A round glass pane sits in the front of a vacuum chamber's door. I need the part that keeps it there, 200 a year.

Measure from the window's axis and the door's flat front face. The door is aluminium, with a recess of 77 mm for the pane. The pane is 76 mm across, and a PTFE cushion on it, 64 mm inside and 76 mm outside, comes flush with the door's face. The view must stay open over 62 mm. Round the recess are three M2.5 threads, 7.5 mm deep, on an 85 mm circle, one at the top. Door handles to left and right limit you to 130 mm across.

Under vacuum the atmosphere holds the pane. Otherwise its O-ring pushes it outward, at an estimated 1 N per millimetre over 215 mm of cord. The glass must be pressed evenly.

The front is wiped with isopropanol and touched by gloved hands all day, so nothing should catch.

The pane has to be held all round its edge by three screws, so the part must be stiff between them. A flat ring does it, turned from hollow bar in stainless steel 304; isopropanol doesn't harm it.

The bore is 62 mm, the full view, so the ring covers the whole cushion. The outside is 93 mm. That leaves 1.5 mm of rim beyond the screws' counterbores.

It is 4 mm thick. The counterbores are 5 mm wide and 2.5 mm deep and sink the M2.5 socket heads flush, with 1.5 mm left under them. Both front edges are chamfered by 0.5 mm, so that gloves and cloths don't catch.

The O-ring's 215 N make 72 N for each span of 89 mm between screws. Taken as a beam fixed at both ends, that is 72 x 89 / 12 = 534 N mm. Beside a counterbore 10.5 mm of full thickness remain, which gives about 19 MPa.

The model, in CadQuery:

```python
"""Window ring."""

import math
import cadquery as cq


def bolt_circle(d, count, start=90):
    return [(d / 2 * math.cos(a), d / 2 * math.sin(a)) for a in (math.radians(start + 360 * k / count) for k in range(count))]


CLEAR = {2.5: 2.9, 3: 3.4, 4: 4.5, 5: 5.5, 6: 6.6}  # ISO 273
CAP_HEAD = {2.5: (4.5, 2.5, 2), 3: (5.5, 3, 2.5), 4: (7, 4, 3), 5: (8.5, 5, 4)}  # ISO 4762: across, high, key
WINDOW, RING_D, RING_T = 62, 93, 4
RING_HOLES = bolt_circle(85, 3)
RING_COUNTERBORE = 5


def make_ring(outside, bore, length):
    return cq.Workplane("XY").circle(outside / 2).circle(bore / 2).extrude(length)


ring = (
    make_ring(RING_D, WINDOW, RING_T)
    .faces(">Z")
    .edges()
    .chamfer(0.5)
    .faces(">Z")
    .workplane(origin=(0, 0, RING_T))
    .pushPoints(RING_HOLES)
    .cboreHole(CLEAR[2.5], RING_COUNTERBORE, CAP_HEAD[2.5][1])
)

result = ring
```
